The wearer of an arm prosthesis draws the limb into its socket with a fabric sock, which is pulled out through this tube by hand. Design the tube; we need 300 a year.

It crosses two rigid walls. Take its axis as z, with z = 0 at the outer skin and positive outward. The outer wall is 2.8 mm thick, and its skin's normal leans about 28° from the axis toward the elbow. Round the forearm this skin curves at a radius of about 34 mm. The inner wall belongs to the limb's cup. It has a flat seat that crosses the axis at z = −19, its normal leaning 20° toward the wrist in the same plane, in a round recess of 20.3 mm. Both holes are 15.5 mm.

The sock needs a passage of at least 10 mm without a sharp edge. The tube must keep sweat out of the space between the walls, stay put in both directions, and go in from the cup after the walls are joined.

It has to fold through a 15.5 mm hole and then hold itself there, so it is moulded in silicone, with a core for the bore.

The tube is 16 mm outside and 12 mm inside. The 0.5 mm of squeeze in both holes seals it. At the inner end a flange, 20 mm across and 1.5 mm thick, lies at the seat's 20° angle. Pulling the sock draws this flange onto its seat, so the seal tightens in use.

At the outer end a bead of 17.6 mm follows the skin and stands 1.2 mm proud. It overlaps the hole by about 1 mm all round, which keeps the tube from slipping back in, yet it can be squeezed through from the cup. The mouth where the sock enters is rounded to 1.2 mm, and so is the mouth where it comes out. Left plain, that outer edge would be sharp, about 62° on the elbow side, and the sock is dragged over it. There the rounding reaches about 1.8 mm out from the bore, which leaves the outer 1 mm of the bead at its full height.

The model, in build123d:

```python
"""Pull-in tube. The wearer draws the donning sock out through it. That pulls its flange onto the seat in the limb's cup, where it seals; the bead outside keeps it from slipping in."""

import math
from bisect import bisect
from itertools import accumulate
from build123d import *

def polar(radius, angle, centre=(0, 0)):
    return centre[0] + radius * math.cos(math.radians(angle)), centre[1] + radius * math.sin(math.radians(angle))


PZ = (0, 0, 1)
RING_X = (-4.5, -2.3)
SOCKET_ROWS = [
    (-200, -37, 37, -36, 38.6, 2, 2, 1),
    (-160, -37, 37, -36, 38, 2, 2, 1),
    (-121, -36.4, 36.4, -35.6, 37.4, 2, 2, 1),
    (-78, -33, 33, -31.6, 34.4, 2, 2, 1),
    (-42, -28.3, 28.3, -26.8, 30, 2, 2, 1),
    (-17, -24.4, 24.4, -23.9, 25, 2, 2, 0.3),
    (RING_X[0], -23.7, 23.7, -23.7, 23.7, 2, 2, 0),
]
TUBE_AT = (-89, 0, 35.5)
TUBE_LEAN = 33
TUBE_D = 16
TUBE_BORE = 12
TUBE_BEAD = (17.6, 1.2)
TUBE_FLANGE = (20, 1.5)
TUBE_SEAT = -19
TUBE_SEAT_LEAN = 20


def at_xz(point, bent=0):
    return Pos(point[0], 0, point[1]) * Rot(0, bent, 0)


def block(x0, x1, y0, y1, z0, z1):
    return Solid.make_box(x1 - x0, abs(y1 - y0), z1 - z0, Plane((x0, min(y0, y1), z0)))


def rod(d, length, at=(0, 0, 0), along=PZ):
    return Solid.make_cylinder(d / 2, length, Plane(at, z_dir=along))


def row_curve(rows):
    """The length of a curve that passes through the rows without overshooting them, and the row at any place on it."""
    steps = [math.hypot(b[0] - a[0], max(abs(v - u) for u, v in zip(a[1:5], b[1:5]))) for a, b in zip(rows, rows[1:])]
    rates = [[(v - u) / h for u, v in zip(a, b)] for a, b, h in zip(rows, rows[1:], steps)]
    slopes = [rates[0], *([2 * p * q / (p + q) if p * q > 0 else 0 for p, q in zip(a, b)] for a, b in zip(rates, rates[1:])), rates[-1]]
    run = [0, *accumulate(steps)]

    def row(s):
        k = min(bisect(run, s), len(steps)) - 1
        t, h = (s - run[k]) / steps[k], steps[k]
        return [(1 + 2 * t) * (1 - t) ** 2 * a + t * (1 - t) ** 2 * h * p + t * t * (3 - 2 * t) * b + t * t * (t - 1) * h * q
                for a, b, p, q in zip(rows[k], rows[k + 1], slopes[k], slopes[k + 1])]
    return run[-1], row


def section(row, count):
    """Points at even steps round a row's outline, from the middle of its underside."""
    x, y0, y1, z0, z1, above, below, mid = row
    fine = []
    for degrees in range(-90, 271):
        c, s = polar(1, degrees)
        high, power = (z1 - mid, above) if s > 0 else (mid - z0, below)
        reach = (abs(c) ** power + abs(s) ** power) ** (-1 / power)
        fine.append(((y0 + y1) / 2 + (y1 - y0) / 2 * reach * c, mid + high * reach * s))
    run = [0, *accumulate(map(math.dist, fine, fine[1:]))]
    spots = [(bisect(run, s := run[-1] * k / count) - 1, s) for k in range(count)]
    return [Vector(x, *(a + (b - a) * (s - run[i]) / (run[i + 1] - run[i]) for a, b in zip(fine[i], fine[i + 1]))) for i, s in spots]


def flowing(rows, wall=0, step=6, count=24, relief=None):
    """A smooth body along x through the rows, or the room inside its wall. relief sculpts its surface."""
    length, row = row_curve(rows)
    last = round(length / step)
    rings = [[relief(p) if relief else p for p in section(row(length * i / last), count)] for i in range(last + 1)]

    def inset(i, k):
        normal = (rings[i][(k + 1) % count] - rings[i][k - 1]).cross(rings[min(i + 1, last)][k] - rings[max(i - 1, 0)][k]).normalized()
        return rings[i][k] - Vector(0, normal.Y, normal.Z) * (wall / max(1 - normal.X ** 2, 0.3))
    splines = [Edge.make_spline([inset(i, k) for k in range(count)], periodic=True, parameters=list(range(count + 1))) for i in range(last + 1)]
    return Solid.make_loft([Wire([spline]) for spline in splines])


TUBE = Pos(TUBE_AT) * Rot(0, TUBE_LEAN, 0)


def on_tube_seat(d, z0, z1):
    """A round about the pull-in tube, from z0 to z1 above its flange's seat."""
    return rod(d, 60, (0, 0, -40)) & at_xz((0, TUBE_SEAT), TUBE_SEAT_LEAN) * block(-30, 30, -30, 30, z0, z1)


def tube_form():
    own, (flange, flange_t), (bead, proud) = TUBE.inverse(), TUBE_FLANGE, TUBE_BEAD
    with BuildPart() as form:
        add(rod(bead, 20, (0, 0, -10)))
        add(own * flowing(SOCKET_ROWS, step=8), mode=Mode.SUBTRACT)
        add([on_tube_seat(TUBE_D, 0, 30), on_tube_seat(flange, -flange_t, 0)])
        add(own * flowing(SOCKET_ROWS, -proud, 8), mode=Mode.INTERSECT)
    return form.part


def tube_bore():
    return rod(TUBE_BORE, 60, (0, 0, -40))


form = tube_form()
with BuildPart() as tube:
    add(form)
    add(tube_bore(), mode=Mode.SUBTRACT)
    fillet(tube.faces().filter_by(GeomType.PLANE).sort_by(Axis.Z)[0].inner_wires()[0].edges(), 1.2)
    fillet(tube.faces().filter_by(GeomType.BSPLINE).sort_by(Axis.Z)[-1].inner_wires()[0].edges(), 1.2)  # the sock is dragged over this mouth

result = tube.part
```
